- One sheet of a DC motor's armature core: carries flux and holds the winding. The stack is 35 mm long; 28,000 sheets a year.
- Turns at 3,040 rpm between four magnets on a 51 mm bore, 64 degrees each, giving about 0.83 mWb a pole. Running clearance at least 0.4 mm.
- Shaft: 14 mm seat with a 3 mm key that stands 1.2 mm above it. The key lines up with the middle of a slot.
- Commutator: 21 bars, one coil to each.
- Winding: coils of 19 turns in 0.5 mm wire, two coil sides in a slot, inside a 0.2 mm paper liner, shut by a 0.5 mm wedge.
- Class F heat.

Flux reverses about 200 times a second here, so the core is thin electrical steel, M400-50A at 0.5 mm. At 28,000 a year a progressive die is justified: it pierces bore, keyway and slots, then blanks the disc.

The 50 mm outside leaves a 0.5 mm air gap. Twenty-one slots match the bars. The teeth have parallel flanks, 3.5 mm apart, so flux density stays even along them. About 3.7 teeth face a magnet: 0.83 mWb / (3.7 x 3.5 x 35 mm²) = 1.8 T, close to saturation. Narrower teeth would choke the flux; wider ones would take copper room.

Each slot has about 20 mm², of which 38 wires fill 38 %. The rest goes to liner, enamel and the gaps of winding. A 1.6 mm mouth lets the wire in, and the lips beside it hold the wedge.

The keyway is 3.05 mm wide and leaves 6.1 mm of iron below its slot.

CAD program (build123d, mm):

```python
"""Lamination."""

import math
from build123d import *

KEY_ROOM = {2: 1, 3: 1.4, 4: 1.8}
ARMATURE_D = 50
LAMINATION_T = 0.5
STACK_BORE = 14
SLOTS, TOOTH_W, SLOT_FLOOR_R, SLOT_TOP_R, SLOT_LIP_R, SLOT_MOUTH = 21, 3.5, 14.5, 23.5, 24.2, 1.6
STACK_KEY = (3, 3, 25)
KEYWAY_PLAY = 0.05


def hub_keyway(bore, key, length, play=0.0):
    """What a key takes out of its hub, on +x."""
    with BuildPart() as keyway:
        Box(bore / 2 + KEY_ROOM[key[0]], key[0] + play, length, align=(Align.MIN, Align.CENTER, Align.MIN))
    return keyway.part


def slot_half_width(r):
    """Between teeth with parallel flanks."""
    return r * math.tan(math.pi / SLOTS) - TOOTH_W / 2 / math.cos(math.pi / SLOTS)


def slot_outline(inset=0.0):
    """One armature slot on +x, up to the root of its lips."""
    side = [(SLOT_FLOOR_R + inset, slot_half_width(SLOT_FLOOR_R + inset) - inset), (SLOT_TOP_R, slot_half_width(SLOT_TOP_R) - inset)]
    return [(x, -y) for x, y in side] + side[::-1]


def slot_punch():
    """The slot with its lips and its mouth."""
    mouth = [(SLOT_LIP_R, SLOT_MOUTH / 2), (ARMATURE_D / 2 + 0.5, SLOT_MOUTH / 2)]
    slot = slot_outline()
    return slot[:2] + [(x, -y) for x, y in mouth] + mouth[::-1] + slot[2:]


def slotted_disc(bore):
    with BuildSketch() as disc:
        Circle(ARMATURE_D / 2)
        Circle(bore / 2, mode=Mode.SUBTRACT)
        with PolarLocations(0, SLOTS):
            Polygon(*slot_punch(), align=None, mode=Mode.SUBTRACT)
    return disc.sketch


with BuildPart() as lamination:
    extrude(slotted_disc(STACK_BORE), amount=LAMINATION_T)
    add(hub_keyway(STACK_BORE, STACK_KEY, LAMINATION_T, KEYWAY_PLAY), mode=Mode.SUBTRACT)

result = lamination.part
```
